Needed: the inner end of a drone's folding rotor arm, 1,200 a year. Take the fold's vertical axis at arm level as datum, x out along the arm, y sideways, mm.
- Bracket ears of radius 16 leave 35 between them, less a 1 mm friction washer. The two pivots are 7.97 mm pins, pressed into this part; their bushes centre on z = ±19.5.
- Arm tube: hexagon, corner up, 26 across flats, starting at x = 22. A locking collar slides on it from x = 51 outward.
- A 6 mm stop post stands at (10, 23) when the arm is open.
- A latch 22 high swings on a 3 mm pin at (27, 22.5). Its 8 mm spring pushes on this part at x = 45.
- Wires and hose run along the axis in a bush 15.9 outside.
- Folded, the frame's rail passes 16.1 from the axis on the −y side, and the arm stands 1.5° out from it.
- Loads: 120 N upward at x = 416; 4.2 N m about the vertical.
- Rain and chemicals.

Wires through the middle rule out a solid eye, so the part is a fork: two ears 7.5 thick with an 18 mm throat, 33 high over the ears. It is milled from 6061-T6 and anodised against rain and chemicals.

Lift gives 50 N m at the fold, or 1.28 kN at each bush, 6.75 mm off the ear's middle. On the 13 × 7.5 mm left beside the pin's hole, bending and pull together make about 84 MPa. The pin holes are 7.95 for a press fit, whose 0.02 mm bears on the hole with about 90 MPa and adds some 120 MPa of hoop tension at its edge. That makes about 205 MPa of tension. With the pin's 90 MPa of pressure across it, this counts as √(205² + 205 × 90 + 90²) = 262 MPa by von Mises, 95 % of the yield of 276 MPa, so the holes must not be reamed any smaller.

The tube goes 29 mm into a hexagonal socket, 26.4 across flats for adhesive, with walls of 2.3. That makes the outside 31, so the flank lies 15.5 from the axis and clears the rail. A cross hole takes a rivet each side. The −y rivet's head is 1.3 high and reaches 16.8 from the axis; it clears the rail by 0.3 only because the arm's 1.5° adds 37 × sin 1.5° = 0.97 there.

On the +y side a heel reaches to y = 27.5. Its face at x = 13 meets the post. The motor's torque pulls it away with 4.2 / 0.023 = 183 N, which the latch takes. A gap of 22.4 splits the heel for the latch, and a shallow seat locates the spring.

The model, in build123d:

```python
"""Arm fork."""

import math
from build123d import *

HEX_AF = 26
HEX_R = 3.5
HEX_PLAY = 0.2
SOCKET = (HEX_AF + 2 * HEX_PLAY, HEX_R + HEX_PLAY)
RIVET_HOLE, LEAD_IN, PIN_LEAD_IN, PRESS = 3.3, 0.5, 0.3, 0.02  # the pivot pins go into holes reamed PRESS under size
BUSH_BORE = 8
FORK_AF, FORK_EAR_R, FORK_H, THROAT, THROAT_R = 31, 10.5, 33, 18, 4
CROTCH, FLANGE_X, FLANGE_H, SOCKET_X, SOCKET_END, TUBE_START = 13, 19, (41, 34.6), 31, 51, 22
FORK_RIVET, HEEL_Y, HEEL_GAP = 37, 27.5, 22.4
FORK_VOIDS, FORK_VOID_D, FORK_VOID_DEPTH = ((25, 13.5), (25, -13.5)), 5, 3
LATCH_AT = (27, 22.5)
LATCH_PIN = 3
SPRING_X = 45
SPRING_D = 8
SPRING_SEAT = 1
WIRE_WAY = 16
UP = (Align.CENTER, Align.CENTER, Align.MIN)
FLIP = Rot(180, 0, 0)


def polar(r, degrees):
    return r * math.cos(math.radians(degrees)), r * math.sin(math.radians(degrees))


def outline(corners):
    """A face through corners (x, y) or (x, y, radius)."""
    points, joints = [Vector(c[0], c[1]) for c in corners], []
    for k, (here, corner) in enumerate(zip(points, corners)):
        radius = corner[2] if len(corner) > 2 else 0
        back, on = (points[k - 1] - here).normalized(), (points[(k + 1) % len(points)] - here).normalized()
        half = math.acos(back.dot(on)) / 2
        joints.append([here + back * (radius / math.tan(half)), here + (back + on).normalized() * (radius / math.sin(half) - radius), here + on * (radius / math.tan(half))] if radius else [here])
    edges = [Edge.make_three_point_arc(*j) for j in joints if len(j) == 3]
    edges += [Edge.make_line(a[-1], b[0]) for a, b in zip(joints, joints[1:] + joints[:1]) if (a[-1] - b[0]).length > 1e-6]
    face = Face(Wire(edges))
    return face if face.normal_at().Z > 0 else -face


def hexagon(across, radius):
    return outline([(*polar(across / math.sqrt(3), 30 + 60 * k), radius) for k in range(6)])


FOLD_PIN_D = BUSH_BORE - 0.03
FOLD_HOLE = FOLD_PIN_D - PRESS


def below(x, y, z):
    return Pos(x, y, z) * FLIP


side = FORK_AF / 2
touch = polar(FORK_EAR_R, math.degrees(math.atan2(side, CROTCH) + math.acos(FORK_EAR_R / math.hypot(CROTCH, side))))
with BuildPart() as fork:
    with BuildSketch():  # ears, and a heel that meets the post and carries the latch
        Circle(FORK_EAR_R)
        add(outline([touch, (touch[0], -touch[1]), (CROTCH, -side), (SOCKET_X, -side), (SOCKET_X, HEEL_Y, 4), (CROTCH, HEEL_Y, 1.5), (CROTCH, side, 4.2)]))
    extrude(amount=FORK_H / 2, both=True)
    with Locations((0, side, 0)):
        Box(2 * SOCKET_END, HEEL_Y, HEEL_GAP, align=(Align.CENTER, Align.MIN, Align.CENTER), mode=Mode.SUBTRACT)
    with BuildSketch(Plane.XZ):
        add(outline([(-20, -THROAT / 2), (CROTCH, -THROAT / 2, THROAT_R), (CROTCH, THROAT / 2, THROAT_R), (-20, THROAT / 2)]))
    extrude(amount=FORK_AF, both=True, mode=Mode.SUBTRACT)
    with BuildSketch(Plane.XZ):
        add(outline([(FLANGE_X, -FLANGE_H[0] / 2), (SOCKET_X, -FLANGE_H[1] / 2), (SOCKET_X, FLANGE_H[1] / 2), (FLANGE_X, FLANGE_H[0] / 2)]))
    extrude(amount=side, both=True)
    with BuildSketch(Plane.YZ.offset(SOCKET_X)):
        add(hexagon(FORK_AF, 5))
    extrude(amount=SOCKET_END - SOCKET_X)
    with BuildSketch(Plane.YZ.offset(TUBE_START)):
        add(hexagon(*SOCKET))
    extrude(amount=SOCKET_END, mode=Mode.SUBTRACT)
    chamfer(fork.faces().sort_by(Axis.X)[-1].inner_wires()[0].edges(), LEAD_IN)
    with Locations(Plane.YZ.offset(CROTCH - 5)):
        Cylinder(WIRE_WAY / 2, SOCKET_X, align=UP, mode=Mode.SUBTRACT)
    with Locations(Pos(0, 0, FORK_H / 2), FLIP * Pos(0, 0, FORK_H / 2)):
        CounterSinkHole(FOLD_HOLE / 2, FOLD_HOLE / 2 + PIN_LEAD_IN, FORK_H / 2, 90)
    with Locations(LATCH_AT):
        Cylinder(LATCH_PIN / 2, FORK_H, mode=Mode.SUBTRACT)
    with Locations(Plane.XZ), Locations((FORK_RIVET, 0)):
        Cylinder(RIVET_HOLE / 2, FORK_AF, mode=Mode.SUBTRACT)
    with Locations(Plane.XZ.offset(side)), Locations(*FORK_VOIDS):
        Cylinder(FORK_VOID_D / 2, 2 * FORK_VOID_DEPTH, mode=Mode.SUBTRACT)
        with Locations(below(0, 0, -FORK_VOID_DEPTH)):
            Cone(FORK_VOID_D / 2, 0, 0.3 * FORK_VOID_D, align=UP, mode=Mode.SUBTRACT)  # the drill's point
    with Locations(Plane.XZ.offset(-side)), Locations((SPRING_X, 0)):
        Cylinder(SPRING_D / 2 + 0.25, 2 * SPRING_SEAT, mode=Mode.SUBTRACT)

result = fork.part
```
